A camera mast, 170 mm wide, stands inside a wider sheet tower. This panel closes the front between the mast and the tower's side.

Datum: the middle of the mast's front face, at its foot; x rearward, y toward this side, z up.
- The mast's side lies at y = 85, with M4 threads at x = 38 and z = 207.3, 817.3 and 1,427.3.
- The tower's side panel has its inner face at y = 207.7. Its M5 screws come from outside at x = 18 and z = 352, 897 and 1,442.
- The tower's top bends over from the side panel. Stay below z = 1,833.
- A motor of 42 mm diameter lies across at x = 44, z = 89.5, with a plug socket up to z = 118.5. It is already in place when the panel goes on, from the side.
- It carries no load beyond a hand's push.
- Damp air; 40 a year.

The panel has to meet two side faces and be flush in front, so it becomes a channel with both flanges to the rear. I fold it from 2.28 mm aluminium 5052, which bends without cracking, is light on a tall mast, and is painted against the damp.

The front is 122.7 mm wide. The inner flange is 45 mm deep, to reach the mast's threads at x = 38. The outer one needs only 30 mm. It carries three clinch nuts M5, because 2.28 mm of aluminium is too thin for an M5 thread.

It ends at z = 1,832.7, just under the start of the top's bend.

Both flanges are cut away behind x = 18, from z = 56.5 to 122.5. The notches are open to the rear, so the panel slides over the fitted motor from the side, 5 mm clear of it in front and 4 mm above its socket.

The part in build123d (millimetres):

```python
"""Near tower front. Here y runs the other way from the brief's: the panel lies at negative y, from -85 to -207.7."""

from build123d import *

Y = Vector(0, 1, 0)
Z = Vector(0, 0, 1)
SIDES = (-1, 1)  # near, far
UP = (Align.CENTER, Align.CENTER, Align.MIN)
CLEAR = {3: 3.4, 4: 4.5, 5: 5.5, 6: 6.6, 8: 9, 10: 11, 12: 13.5, 14: 15.5}
CLINCH_HOLE = 6.4
ALU, ALU_R = 2.28, 2.5
ALU_PLATE = 9.53
PITCH, MODULES = 305, 4
MODULE_H = 2 * PITCH
MODULE_HALF = 85
DRIVE_H = 50  # drive shaft above the base plate
BASE_H = ALU_PLATE + DRIVE_H + PITCH / 2
STRIP_SCREW_X = 38
TOWER_HALF, TOWER_H = 210, 1838
TOWER_SCREW_X, TOWER_SCREW_Z = (18, 148), [352 + 545 * k for k in range(3)]
STRIP_INNER = 45
STRIP_OUTER = 30
WORM_X = 44
WORM_RISE = 30
MOTOR_WINDOW = 66


def aim(at, along, across=None):
    """A place whose z axis points along."""
    return Location(Plane(origin=at, x_dir=across, z_dir=along))


def block(x, y, z, mode=Mode.ADD):
    """A box between the limits x, y and z."""
    with Locations(tuple(sum(v) / 2 for v in (x, y, z))):
        Box(*(abs(v[1] - v[0]) for v in (x, y, z)), mode=mode)


def pierce(spots, along, d, depth):
    with Locations(*[aim(at, along) for at in spots]):
        Cylinder(d / 2, depth, align=UP, mode=Mode.SUBTRACT)


def fold(plane, points, thick, r, span):
    """Folded sheet: one face runs through points, the metal lies to their left, and it spans these limits along the plane's normal."""
    face = [Vector(p) for p in points]
    lefts = [Z.cross(b - a).normalized() for a, b in zip(face, face[1:])]
    other = [p + (m + n) * (thick / (1 + m.dot(n))) for p, m, n in zip(face, lefts[:1] + lefts, lefts + lefts[-1:])]
    with BuildSketch(plane.offset(min(span))) as section:
        Polygon(*face, *other[::-1], align=None)
        for p, q, m, n in zip(face[1:], other[1:], lefts, lefts[1:]):
            outer, inner = (p, q) if m.cross(n).Z > 0 else (q, p)
            fillet(section.vertices().sort_by_distance(inner)[0], r)
            fillet(section.vertices().sort_by_distance(outer)[0], r + thick)
    extrude(section.sketch, abs(span[1] - span[0]), dir=plane.z_dir)


HEAD_LEVELS = [BASE_H + k * MODULE_H - ALU_PLATE / 2 for k in range(MODULES - 1)]
PANEL_H, PANEL_HALF = TOWER_H - ALU - ALU_R - 0.5, TOWER_HALF - ALU


def tower_front():
    fold(Plane.XY, [(STRIP_OUTER, PANEL_HALF), (0, PANEL_HALF), (0, MODULE_HALF), (STRIP_INNER, MODULE_HALF)], ALU, ALU_R, (0.1, PANEL_H))
    pierce([(TOWER_SCREW_X[0], PANEL_HALF, z) for z in TOWER_SCREW_Z], -Y, CLINCH_HOLE, ALU)
    pierce([(STRIP_SCREW_X, MODULE_HALF, z) for z in HEAD_LEVELS], Y, CLEAR[4], ALU)


with BuildPart() as strip:
    tower_front()
    mirror(about=Plane.XZ, mode=Mode.REPLACE)
    block((WORM_X - 26, STRIP_INNER), (-TOWER_HALF, 0), [ALU_PLATE + DRIVE_H + WORM_RISE + s * MOTOR_WINDOW / 2 for s in SIDES], Mode.SUBTRACT)  # for the swing motor

result = strip.part
```
